A track tensioner's spring needs something fixed to push against, between the two side plates of a robot's track frame. The plates are 2 mm thick and 39 mm apart, and have facing slots 6.3 mm along the track and 8.3 mm high. Midway between them and on the slots' centre line, a spring guide with a 7.9 mm peg and a 15 mm flange bears on one face with up to 189 N, and an M5 screw slides through the peg. The frame is assembled from one side, the place gets wet and muddy, and 200 are needed a year.

This is a short beam that should drop into place as the frame closes. I cut it by laser from 6 mm 6061-T6 plate, the thickness that the slots take.

A tenon 8 mm high at each end enters its slot. The tenons are 1.95 mm long in 2 mm plates, so they never stand proud. The body between them is 38.7 mm long, which leaves 0.3 mm in the gap, and the plates hold it with no screws. Small chamfers on the tenons help them find the second plate.

At the middle the body is 16 mm high, so 4 mm of metal is left on each side of the hole. Under 189 N over 41 mm the stress is 189 x 41 / 4 / (8 x 6² / 6) = 40 MPa, far below yield.

The hole is drilled to 8 mm in a jig after cutting, because the peg has only 0.1 mm of play.

CAD program (CadQuery, mm):

```python
"""Jack post."""

import cadquery as cq

EDGE = 0.5
PLATE_GAP = 39
POST_T, POST_H, POST_HOLE, TENON_H, TENON_L, POST_PLAY = 6, 16, 8, 8, 1.8, 0.3

tenons = (
    cq.Workplane("XY")
    .rect(PLATE_GAP + 2 * TENON_L, TENON_H)
    .extrude(POST_T)
    .edges("|Z")
    .chamfer(EDGE)
)

post = (
    cq.Workplane("XY")
    .rect(PLATE_GAP - POST_PLAY, POST_H)
    .extrude(POST_T)
    .union(tenons)
    .faces(">Z")
    .workplane(origin=(0, 0, POST_T))
    .hole(POST_HOLE)
)

result = post
```
